Plugs inside a robot arm are reached through round openings in its cast links. Each opening needs a removable lid.

- The opening is 30 mm wide. Round it is a flat recess, 46 mm across and 2.5 mm deep.
- The recess has three M2.5 threads on a 39 mm circle, at 90, 210 and 330 degrees.
- The lid should look like part of the white arm, with no edge or screw head to catch a cloth.
- It keeps out splashes and fingers and carries no load.
- A fitter takes it off with a hex key.
- The link's paint may narrow the recess slightly.

We need 240 a year.

With no load to carry, the lid can be plastic. PA12 is printed in batches beside the arm's other covers, then filled and painted to match.

The disc is 45.4 mm across, which leaves 0.3 mm all round for paint. It is 2.5 mm thick and so flush with the casting. Inside a 30 mm circle the face rises by 0.8 mm to the middle, which sheds water.

Three countersunk M2.5 screws sit 0.25 mm below the face, with about 0.9 mm of nylon under the cone. The given thread circle brings the countersinks within 0.15 mm of the disc's edge. With a square rim that would be too thin: the recess stands 0.3 mm off and gives it no support, and printed nylon wants about 0.8 mm, so it could come out ragged or chip and then catch a cloth. A 0.65 mm chamfer all round the rim takes the thin edge away. What stays outside each screw is a ridge with a right-angled top, 0.8 mm wide at its foot and 0.4 mm high. Its top lies 0.25 mm below the face, level with the screw head, so a cloth passes over both. The price is a seam round the lid that is 0.95 mm wide at the face. The screws need only a light turn.

The part in CadQuery (millimetres):

```python
"""Service cap."""

import cadquery as cq

CAP_D = 46
CAP_T = 2.5
CAP_BOLTS = 39
CAP_RIM = 0.65  # chamfer that takes away the thin edge outside the countersinks
CAP_HOLE = 30
THREE = (90, 210, 330)
SUNK = {2.5: (5.6, 1.55, 1.5), 3: (6.72, 1.86, 2), 4: (8.96, 2.48, 2.5), 6: (13.44, 3.72, 4)}  # ISO 10642
CLEAR = {2.5: 2.9, 3: 3.4, 4: 4.5, 5: 5.5, 6: 6.6, 12: 13.5}
SINK = 0.25  # a countersunk head lies this far under the face

outline = [
    (0, -CAP_T),
    (CAP_D / 2 - 0.3, -CAP_T),
    (CAP_D / 2 - 0.3, -CAP_RIM),
    (CAP_D / 2 - 0.3 - CAP_RIM, 0),
    (CAP_HOLE / 2, 0),
    (0, 0.8),
]

result = (
    cq.Workplane("XZ")
    .polyline(outline)
    .close()
    .revolve(360, (0, 0, 0), (0, 1, 0))
    .copyWorkplane(cq.Workplane("XY"))
    .polarArray(CAP_BOLTS / 2, THREE[0], 360, len(THREE))
    .cskHole(CLEAR[2.5], SUNK[2.5][0] + 2 * SINK, 90)
)
```
